Design the panel that closes the stepped front of a microplate instrument's base, with x from the instrument's left side, y from its front and z from the bench. It covers a 10 mm base plate, tapped M4 at z = 13 and x = 55, 90, 200 and 305, whose front edge runs at y = 92 from x = 6 to 118, back along x = 118, then at y = 184 to x = 354; side walls with outer faces at x = 4 and 356 begin at y = 108.3 and 200.3, and a deck covers everything left of x = 129 from z = 112 up. An arm 16 mm wide travels through the front at x = 53, between z = 102 and 110, with a screw tip down to 100.5; the screw and a 5 mm peg stand up from the arm through a slot in the deck. A control pod with leads sits at x = 171 to 335, z = 38 to 107, with screw bosses at x = 178 and 328, z = 45 and 96, and the shut cover leans on the front at y = 182 from z = 108 up (150 a year).

The step, both end returns and the two faces fit in one 2 mm aluminium sheet with four bends, laser-cut and powder coated. Inside bend radii equal the sheet's thickness. The returns are 18 mm deep, stiffen the free ends and stop 0.3 mm short of the side walls.

The arm needs a way through. A notch 22 mm wide leaves 3 mm on each side, and its floor at z = 99.5 is 1 mm below the screw tip. It is open at the top, as the screw and the peg that stand on the arm pass there too.

Left of x = 130 the edge stops at z = 111.7, just under the deck. To the right it goes up to 124, which gives the cover 16 mm of height to lean on. The pod is screwed from behind through four 3.2 mm holes, and a 16 mm hole behind it takes a grommet for its leads.

The model, in FreeCAD:

```python
"""Front panel."""

import FreeCAD as App
import Part
from FreeCAD import Vector
from math import sin, tan

Y = Vector(0, 1, 0)
Z = Vector(0, 0, 1)
SHEET = 2
PLATE = 10
BACK = 630
FOOT_H = 8
BASE_TOP = 124
BASE_LEFT = 4
BASE_RIGHT = 356
BASE_FRONT = 182
NOSE_FRONT = 90
NOSE_RIGHT = 120
RETURN = 18
SEAM = 0.3
DECK = 120
DECK_T = 8
DECK_RIGHT = 129
UNDER = DECK - DECK_T
PIVOT_X = 53
RAIL_Z = 88.5
ARM_T = 8
CARRIAGE_12 = (27, 45.4, 13, 20, 3.5)
ARM_TOP = RAIL_Z + CARRIAGE_12[0] / 2 + ARM_T
POD_X = 253
CLEARANCE = {2.2: 2.9, 2.9: 3.2, 3: 3.4, 4: 4.5, 5: 5.5, 6: 6.6}
WASHER_T = 0.5


def outline(*corners):
    """A face from corners (x, y) or (x, y, radius)."""
    points = [Vector(c[0], c[1], 0) for c in corners]
    bends = []
    for k, (corner, point) in enumerate(zip(corners, points)):
        if len(corner) == 3:
            radius = corner[2]
            a = (points[k - 1] - point).normalize()
            b = (points[(k + 1) % len(points)] - point).normalize()
            half = a.getAngle(b) / 2
            reach = radius / tan(half)
            middle = point + (a + b).normalize() * (radius / sin(half) - radius)
            bends.append((point + a * reach, middle, point + b * reach))
        else:
            bends.append((point,))
    edges = []
    for k, bend in enumerate(bends):
        edges.append(Part.LineSegment(bends[k - 1][-1], bend[0]).toShape())
        if len(bend) == 3:
            edges.append(Part.Arc(*bend).toShape())
    return Part.Face(Part.Wire(edges))


def folded(t, *path):
    """The section of a bent sheet that lies left of path; a corner may give its inside radius, else that is t."""
    points = [Vector(p[0], p[1], 0) for p in path]
    sides = [Z.cross((b - a).normalize()) for a, b in zip(points, points[1:])]
    start, end = points[0] + sides[0] * t, points[-1] + sides[-1] * t
    right, left = [path[0]], [(start.x, start.y)]
    for corner, point, a, b in zip(path[1:], points[1:], sides, sides[1:]):
        r, turns_left = (*corner, t)[2], a.cross(b).z > 0
        inner = point + (a + b) * (t / (1 + a.dot(b)))
        right.append((*corner[:2], r + t * turns_left))
        left.append((inner.x, inner.y, r + t * (not turns_left)))
    return outline(*right, path[-1], (end.x, end.y), *reversed(left))


def block(xs, ys, zs):
    return Part.makeBox(xs[1] - xs[0], ys[1] - ys[0], zs[1] - zs[0], Vector(xs[0], ys[0], zs[0]))


def bore(points, d, depth, direction):
    return [Part.makeCylinder(d / 2, depth, point, direction) for point in points]


BASE_AT = Vector(BASE_LEFT, NOSE_FRONT, FOOT_H)
GROMMET, GROMMET_D = Vector(POD_X, BASE_FRONT - SHEET / 2, 58), 16
RIM_Z = FOOT_H + PLATE / 2
PANEL_SCREWS = [Vector(x, y - WASHER_T, RIM_Z) for x, y in ((55, NOSE_FRONT), (90, NOSE_FRONT), (200, BASE_FRONT), (305, BASE_FRONT))]
POD_SCREWS = [Vector(POD_X + x, BASE_FRONT + SHEET, z) for x in (-75, 75) for z in (45, 96)]

# The panel is made in the machine's coordinates, then moved to its own origin
section = folded(SHEET, (BASE_LEFT, NOSE_FRONT + RETURN), (BASE_LEFT, NOSE_FRONT), (NOSE_RIGHT, NOSE_FRONT),
                 (NOSE_RIGHT, BASE_FRONT), (BASE_RIGHT, BASE_FRONT), (BASE_RIGHT, BASE_FRONT + RETURN))
section.translate(Vector(0, 0, FOOT_H))
panel = section.extrude(Vector(0, 0, BASE_TOP - FOOT_H))
panel = panel.cut(block((0, DECK_RIGHT + 1), (0, BACK), (UNDER - SEAM, BASE_TOP + 1)))

top_corner = Vector(DECK_RIGHT + 1, BASE_FRONT + SHEET / 2, BASE_TOP)
panel = panel.makeFillet(4, [e for e in panel.Edges if e.CenterOfMass.distanceToPoint(top_corner) < 0.01])

cuts = [block((PIVOT_X - 11, PIVOT_X + 11), (0, BASE_FRONT), (ARM_TOP - ARM_T - 2.5, UNDER))]  # the car's arm passes here
cuts += bore(PANEL_SCREWS, CLEARANCE[4], SHEET + WASHER_T, Y)
cuts += bore(POD_SCREWS, CLEARANCE[2.9], SHEET, -Y)
cuts += bore([GROMMET - Y * SHEET / 2], GROMMET_D, 2 * SHEET, Y)
for tool in cuts:
    panel = panel.cut(tool)

result = panel.removeSplitter().translated(-BASE_AT)
Part.show(result)
```
